The squeegee of a scrubbing robot rolls 2° each way to follow the floor, about a lengthwise pin. A pair of these parts holds the pin's ends under a swinging plate.

From the pin's axis, in mm:
- The swinging plate's underside lies 12 above; it is 64 wide.
- The squeegee's carrier has its flat top 12 below, and rolls with the squeegee.
- Between the pair sit two lugs with flanged bushes, 57 long overall. The flanges are 20 across.
- The pin is 9.95 thick, with 70.8 between head and clip.

If the squeegee catches at floor level, 68 below the pin, it pulls with 600 N along the pin until it breaks away. The place is always wet with mild alkaline cleaner. We build 200 machines a year.

The pull does two things. It thrusts a bush flange against one cheek with 600 N, and it tips the squeegee: 600 × 68 mm over the 64 mm between the cheeks is about 640 N up or down on each.

A cheek 6 mm thick fits between bushes and pin head. It widens to 44 mm at the plate, where its rounded corners leave 37 mm and the thrust bends it with 600 × 12 / (37 × 6²/6) = 32 MPa. It narrows to 20 mm below the pin and stops 11 mm down. The 5.9 mm of metal left under the hole takes the downward 640 N with 640 / (2 × 5.9 × 6) = 9 MPa in shear. That keeps over 0.6 mm from the carrier at full roll.

Stainless 304 stands the wet without paint. The outline is laser-cut, the hole reamed to 10.2 mm in a jig, and the top edge welded to the plate with 3 mm fillets. The outside is welded along its whole length, the inside only for 10 mm from each end, because the bush flanges pass 2 mm under the plate in the middle. These two short runs hold the thrust's bending with 600 × 12 / (6 × 20 × 2.1) = 29 MPa.

The part in build123d (millimetres):

```python
"""Roll cheek."""

from build123d import *

LUG_T = 6
PIVOT_D = 10
ROLL_RISE = 12
CUT = Mode.SUBTRACT


def across(y):
    """Sketch plane in x and z, facing forward."""
    return Plane.XZ.offset(-y)


def both_sides(points):
    """A half outline, completed by its mirror image."""
    return [*points, *[(-u, v) for u, v in reversed(points)]]


def outline(points, radius=0, grow=0):
    """A polygon sketch, grown all round, with rounded corners."""
    area = sum(a[0] * b[1] - b[0] * a[1] for a, b in zip(points, [*points[1:], points[0]]))
    with BuildSketch(mode=Mode.PRIVATE) as sketch:
        Polygon(*(points if area > 0 else points[::-1]), align=None)
        if grow:
            offset(amount=grow, kind=Kind.INTERSECTION)
        if radius:
            fillet(sketch.vertices(), radius)
    return sketch.sketch


def pad(plane, points, depth, radius=0, mode=Mode.ADD):
    """Extrudes an outline from a plane."""
    extrude(plane * outline(points, radius), amount=depth, dir=plane.z_dir, mode=mode)


def bosses(plane, points, diameter, depth, mode=Mode.ADD):
    with BuildSketch(plane, mode=Mode.PRIVATE) as sketch:
        with Locations(*points):
            Circle(diameter / 2)
    extrude(sketch.sketch, amount=depth, dir=plane.z_dir, mode=mode)


def holes(plane, points, diameter, depth):
    bosses(plane, points, diameter, depth, CUT)


with BuildPart() as cheek:
    pad(across(LUG_T / 2), both_sides([(10, -11), (22, ROLL_RISE)]), LUG_T, 2)
    holes(across(LUG_T / 2), [(0, 0)], PIVOT_D + 0.2, LUG_T)

result = cheek.part
```
